- Turns two gear sectors that close a gripper's fingers, one turn for 1/60 turn of each, and must hold them when the power is off.
- Datum: the level of the sectors' axes, which lie 30.6 mm either side of this vertical shaft. Sectors: module 0.8, 60 teeth to the full circle, 20° pressure angle.
- Upper bearing: 6 mm bore, 9 wide, inner ring 9.2 across, lower face 18.1 above datum. It takes all thrust.
- Lower bearing: 6 mm bore, 5 wide, from 12.7 to 17.7 below.
- Spur wheel under that: 6 mm bore, 6.8 long, with a 2 mm cross hole 19.5 below datum.
- Loads: 1.2 kN upwards, 1.6 N m, 1,000 rpm. Grease, friction 0.08 to 0.12.
- It goes in from below through a 15 mm bore.
- 1,500 a year.

The sectors' pitch radius is 0.8 × 60 / 2 = 24 mm, which leaves 6.6 mm to the shaft's axis, so the worm's pitch diameter is 13.2 mm. One start gives the 60:1 ratio and a lead angle of 3.5°. It locks from a friction of 0.057 up, under the grease's 0.08. Two starts would need 0.114.

Over its crests the worm measures 14.8 mm, so it passes the 15 mm bore. The thread is 14 mm long, and the necks beside it are 7.8 mm. The upper neck ends in a shoulder of about 19 mm² under the bearing's inner ring, which 1.2 kN loads to some 62 MPa. An M4 thread in the top end takes a screw that clamps that ring.

It is turned from 16MnCr5 and case-hardened, the journals are ground for a light press, and the flanks are polished to Ra 0.2 to keep friction down.

CAD program (CadQuery, mm):

```python
"""Worm shaft, upright. The datum, the level of the sectors' axes, is at Z = A.Y = 54.88."""

import math
import cadquery as cq


def polar(length, angle):
    return cq.Vector(length * math.cos(math.radians(angle)), length * math.sin(math.radians(angle)))


SHAFT_PRESS = 0.006  # m5 in a ball bearing
END_GAP = 0.2  # between ends that must not bear
LEAD_IN = 0.3
PITCH = {2: 0.4, 2.5: 0.45, 3: 0.5, 4: 0.7}
SHORT_BAR = 19.05
SHORT_SLOPE = -20
E = cq.Vector(12.7, 61.4)
A = E + polar(SHORT_BAR, SHORT_SLOPE)
CHANNEL_Z = (42.2, 71)
BEARING_30_6 = (6, 17, 9, 9.2)
BEARING_696 = (6, 15, 5, 8.9)
TOP_BEARING_Z, LOW_BEARING_Z = 73, CHANNEL_Z[0] - BEARING_696[2]
PRESSURE_ANGLE = 20
WORM_MODULE = 0.8
WORM_PITCH_D = 13.2
WORM_L = 14
WORM_BACKLASH = 0.06
WORM_LEAD = math.pi * WORM_MODULE
WORM_D, WORM_ROOT_D = WORM_PITCH_D + 2 * WORM_MODULE, WORM_PITCH_D - 2.5 * WORM_MODULE
JOURNAL_D, NECK_D, WORM_FOOT_Z, WORM_END_THREAD = BEARING_696[0] + SHAFT_PRESS, 7.8, 30.4, 7
WORM_TOP_Z = TOP_BEARING_Z + BEARING_30_6[2] - END_GAP
WORM_Z = (A.y - WORM_L / 2, A.y + WORM_L / 2)
GROOVE_Z = A.y  # a groove's middle on the +X side, and so a crest's on the -X side
GROOVE_FLOOR = WORM_LEAD / 2 + WORM_BACKLASH - (WORM_PITCH_D - WORM_ROOT_D) * math.tan(math.radians(PRESSURE_ANGLE))
CROSS_PIN_D = 2
CROSS_PIN_Z = 35.4


def drilled_depth(size, depth):
    return depth + 2 * PITCH[size]


def tapped(size, depth, z):
    """A blind thread and its core hole, down from the height z."""
    thread = cq.Workplane("XY", origin=(0, 0, z)).circle(size / 2).extrude(-depth)
    core = cq.Workplane("XY", origin=(0, 0, z)).circle((size - PITCH[size]) / 2).extrude(-drilled_depth(size, depth))
    return thread.union(core)


def turned(steps):
    """Half the section of a round piece, from (diameter, z) corners."""
    return cq.Workplane("XZ").polyline([(d / 2, z) for d, z in steps]).close()


def worm_steps():
    """Diameter and height of each corner of the turned shaft, from the foot up."""
    low, ease = LOW_BEARING_Z + BEARING_696[2], (WORM_D - NECK_D) / 2 * math.tan(math.radians(30))
    return [(JOURNAL_D - 2 * LEAD_IN, WORM_FOOT_Z), (JOURNAL_D, WORM_FOOT_Z + LEAD_IN), (JOURNAL_D, low), (NECK_D, low),
            (NECK_D, WORM_Z[0] - ease), (WORM_D, WORM_Z[0]), (WORM_D, WORM_Z[1]), (NECK_D, WORM_Z[1] + ease),
            (NECK_D, TOP_BEARING_Z), (JOURNAL_D, TOP_BEARING_Z), (JOURNAL_D, WORM_TOP_Z - LEAD_IN), (JOURNAL_D - 2 * LEAD_IN, WORM_TOP_Z)]


# The flanks are polished to Ra 0.2 after hardening, in place of thread grinding
depth = (WORM_D - WORM_ROOT_D) / 2 + 0.1
mouth = GROOVE_FLOOR + 2 * depth * math.tan(math.radians(PRESSURE_ANGLE))
helix = cq.Wire.makeHelix(WORM_LEAD, WORM_LEAD, WORM_PITCH_D / 2)
groove = (
    cq.Workplane("XZ")
    .polyline([(WORM_ROOT_D / 2, -GROOVE_FLOOR / 2), (WORM_ROOT_D / 2 + depth, -mouth / 2),
               (WORM_ROOT_D / 2 + depth, mouth / 2), (WORM_ROOT_D / 2, GROOVE_FLOOR / 2)])
    .close()
    .sweep(helix, isFrenet=True)
)

shaft = (
    turned([(0, WORM_FOOT_Z), *worm_steps(), (0, WORM_TOP_Z)])
    .revolve(360, (0, 0, 0), (0, 1, 0))
    .rotate((0, 0, 0), (0, 0, 1), 45)
)
for k in range(-4, 4):
    shaft = shaft.cut(groove.translate((0, 0, GROOVE_Z + k * WORM_LEAD)))
shaft = shaft.cut(tapped(4, WORM_END_THREAD, WORM_TOP_Z))
cross_pin = cq.Workplane("YZ", origin=(0, 0, CROSS_PIN_Z)).circle(CROSS_PIN_D / 2).extrude(JOURNAL_D, both=True)
shaft = shaft.cut(cross_pin)

result = shaft
```
